Two shells of a grab must open and close together, and this piece ties them. It joins two parallel 50 mm pins at 108.8 mm centres. Each pin turns in a hardened bush, 60 mm outside and 40 mm long, that is pressed into this piece with a 4 mm wiper seal at each end. Each pin's fork is 55 mm wide inside, and shims take up the play. With one shell jammed, the piece is pulled or pushed with up to 255 kN. When the shells are shut, the column's plate lies 55 mm above the centre of the upper pin. It works in mud, and 30 are needed a year.

The fork and the seals settle the thickness. A 40 mm bush and two 4 mm seals need 48 mm, and a 50 mm plate leaves 2.5 mm a side in the fork for shims and tolerances.

Round ends of 50 mm radius pass 5 mm under the column's plate. They leave 20 mm of metal on each side of the 60 mm bores: 255 kN over 2 × 20 × 50 mm² is 128 MPa, well inside the yield of S355. Between the bores 48.8 mm remains.

The sides are straight tangents, so the blank is one simple cut from 50 mm plate. Both bores are finished in one clamping, which holds their distance and keeps them parallel. A forging would need a die for 30 pieces a year.

CAD program (CadQuery, mm):

```python
"""Link."""

import cadquery as cq

EYE_T = 50
LINK_BUSH = 60
LINK_R = 50
PIVOT_Y = 80
PIVOT_Z = 300
NEAR_LINK_AT = (0, -72.5)
FAR_LINK_AT = (-73.5, -6.5)

LINK_ENDS = (
    cq.Vector(0, -PIVOT_Y - NEAR_LINK_AT[0], PIVOT_Z + NEAR_LINK_AT[1]),
    cq.Vector(0, PIVOT_Y + FAR_LINK_AT[0], PIVOT_Z + FAR_LINK_AT[1]),
)
LINK_L = (LINK_ENDS[1] - LINK_ENDS[0]).Length

result = (
    cq.Workplane("XY")
    .center(LINK_L / 2, 0)
    .slot2D(LINK_L + 2 * LINK_R, 2 * LINK_R)
    .extrude(EYE_T / 2, both=True)
    .faces(">Z")
    .workplane(origin=(0, 0, 0))
    .pushPoints([(0, 0), (LINK_L, 0)])
    .hole(LINK_BUSH)
)
```
